A model car's differential case comes in two halves, and this is the one without the crown gear; we make 120 a year. Distances are from the joint face, outward along the axle.

The other half has a recess 17.8 mm across and 1.2 mm deep, and pilot holes for 2.2 mm tapping screws at x ±5.2, y ±9.1. A 3 × 24 mm cross pin lies along x in the joint face, half in each piece. It carries two planet gears that reach 9.2 mm from the centre, each with a 0.2 mm shim behind it and 12 mm of width.

The side gear is under 16 mm across to 7 mm, then has a 10 mm hub ending at 9.7, with a 0.2 mm shim behind. Its 5.95 mm shaft leaves through the lid. A 10 × 15 × 4 mm ball bearing sits from 13 to 17; its inner ring is 11.5 mm outside.

The housing leaves 14.5 mm radius up to 12 mm, then 8.25 mm up to the bearing's seat at 12.7. Torque peaks at 1.2 N m, speed at 3,000 rpm, in grease.

Both bearing journals have to run on one line although they belong to separate pieces. A spigot 1 mm high enters the other half's recess, and the journal is skimmed and its bore reamed after printing. Printed at 10 mm and 6 mm, journal and bore would leave nothing to cut, and a spigot 17.6 mm across could shift 0.1 mm each way in its recess. So the journal is printed at 10.4 mm, the spigot at 18.2 mm and the bore at 5.6 mm. The bore is then reamed to 6 mm, and on a mandrel in it the journal is turned to 10 mm and the spigot until it just slides into its recess.

I choose PA12 from the powder printer. It runs well against the steel shaft in grease, and the hollow inside needs no supports.

The body is 26 mm across and 9 mm thick. That leaves about 1.3 mm of wall on each side of the 2.4 mm screw holes and 1.5 mm to the housing. The pin bears on 2.5 mm of wall at each end: 1.2 N m / (2 × 10.8 mm) = 55 N, or about 7 MPa.

The gear's pocket is 9.95 mm deep, so gear and shim keep 0.05 mm of end play. A shoulder of 11.3 mm diameter meets only the bearing's inner ring.

CAD program (CadQuery, mm):

```python
"""Case lid."""

import cadquery as cq

END_PLAY = 0.2
FIT = 0.05  # the cross pin's play in its bed, and the gears' end play
SMALL_SCREW = (2.2, 1.7, 2.4)  # tapping screw, its pilot and its clearance hole
PIVOT = 3  # cross pin
PIVOT_BORE = PIVOT + FIT  # the pin's bed, half of it in each piece
SHIM_T = 0.2  # 0.1 or 0.3 where the print asks for it
LEAD_IN = 0.4
STOCK = 0.4  # on the diameters that are reamed or turned after printing
B6700 = (10, 15, 4, 11.5)
CASE_D = 26
LID_T = 9
CASE_RECESS = (17.8, 1.2)  # in the other half
CASE_SPIGOT = (CASE_RECESS[0] + STOCK, 1)  # turned to slide into the recess, keeps the two journals in line
CASE_SCREWS = [(x, y) for x in (-5.2, 5.2) for y in (-9.1, 9.1)]
DIFF_BEARING_AT = 13
PLANET_BACK = 9.2
CROSS_PIN_L = 24
SIDE_BACK = 9.7
OUTDRIVE_BORE = 6
HUB_D = 10


def case_half(thick):
    """Half of the differential's case along z: its wall, bearing journal, and the rooms for the gears and the cross pin."""
    journal, end = (B6700[0] + STOCK) / 2, DIFF_BEARING_AT + B6700[2]
    lead = LEAD_IN + STOCK / 2  # turning leaves LEAD_IN of it
    shoulder = B6700[3] / 2 - 0.1
    side, planet = (back + SHIM_T + FIT for back in (SIDE_BACK, PLANET_BACK))
    body = (
        cq.Workplane("XZ")
        .polyline([
            (0, 0), (CASE_D / 2, 0), (CASE_D / 2, thick), (7, thick), (7, DIFF_BEARING_AT - 0.6),
            (shoulder, DIFF_BEARING_AT - 0.6), (shoulder, DIFF_BEARING_AT), (journal, DIFF_BEARING_AT),
            (journal, end - lead), (journal - lead, end), (0, end),
        ])
        .close()
        .revolve(360, (0, 0), (0, 1))
    )
    spigot = cq.Workplane("XY").circle(CASE_SPIGOT[0] / 2).extrude(-CASE_SPIGOT[1])
    side_room = cq.Workplane("XY", origin=(0, 0, -CASE_SPIGOT[1])).circle(16 / 2).extrude(7.1 + CASE_SPIGOT[1])
    hub_room = cq.Workplane("XY").circle((HUB_D + 0.6) / 2).extrude(side)
    outdrive_bore = cq.Workplane("XY").circle((OUTDRIVE_BORE - STOCK) / 2).extrude(end)
    planet_room = cq.Workplane("YZ").circle(12.4 / 2).extrude(planet, both=True)
    pin_bed = cq.Workplane("YZ").circle(PIVOT_BORE / 2).extrude(CROSS_PIN_L / 2 + END_PLAY, both=True)
    return (
        body.union(spigot)
        .cut(side_room)
        .cut(hub_room)
        .cut(outdrive_bore)
        .cut(planet_room)
        .cut(pin_bed)
    )


screw_holes = cq.Workplane("XY").pushPoints(CASE_SCREWS).circle(SMALL_SCREW[2] / 2).extrude(LID_T)
lid = case_half(LID_T).cut(screw_holes)

result = lid
```
